- Forms the flat sealing edge in the mouth of a sheet-steel cabinet. The same piece also goes into the mouth of its door, so 300 are needed a year.
- Cabinet and door measure 325 × 425 mm outside, with 1.21 mm walls. Datum: the cabinet's middle.
- A sponge gasket, 6 mm wide, lies 5.5 to 11.5 mm in from the outside, all round. Dust must stay out.
- A mounting panel of 291 × 385 mm must pass through the mouth. On the lock side it has a notch, 8.5 mm deep and 36 mm high, centred 4 mm above the middle.
- At that height the lock's cam turns in behind the edge. Its tip reaches 147 mm from the middle and pulls with about 40 N.

The gasket needs an unbroken flat face, corners included. Lips folded from four separate walls would leave a joint at each corner, so I cut one closed frame by laser from 3.04 mm S235 and weld it flush into the mouth.

Outside it measures 322.5 × 422.5 mm, 0.05 mm clear of the walls on each side. The opening is 297 × 397 mm: the panel passes with 3 mm at the sides and 6 mm at top and bottom. The edge then reaches 14 mm in from the cabinet's outside and carries the whole gasket with 2.5 mm over.

The opening's edge lies 148.5 mm from the middle, so the cam's tip at 147 mm would just miss it. A tab 30 mm high therefore stands 8.5 mm into the opening at the lock, and the cam catches 7 mm of it. It passes through the panel's notch. In the door the tab has no work, but one piece serves both places.

The model, in CadQuery:

```python
"""Valve lip."""

import cadquery as cq

SHEET = 1.21
T3 = 3.04
LIP = 14
KEEPER = (8.5, 30)
VALVE_BOX = (325, 425)
VALVE_LOCK = (-97, 4)
size = VALVE_BOX
lock = VALVE_LOCK

opening = (
    cq.Workplane("XY")
    .rect(size[0] - 2 * LIP, size[1] - 2 * LIP)
    .extrude(T3)
    .edges("|Z")
    .fillet(3)
)

# the lock's keeper
keeper = (
    cq.Workplane("XY")
    .center(LIP - size[0] / 2, lock[1])
    .rect(2 * KEEPER[0], KEEPER[1])
    .extrude(T3)
    .edges("|Z")
    .fillet(3)
)

frame = (
    cq.Workplane("XY")
    .rect(size[0] - 2 * SHEET - 0.1, size[1] - 2 * SHEET - 0.1)
    .extrude(T3)
    .edges("|Z")
    .fillet(1)
    .cut(opening)
    .union(keeper)
)

result = frame
```
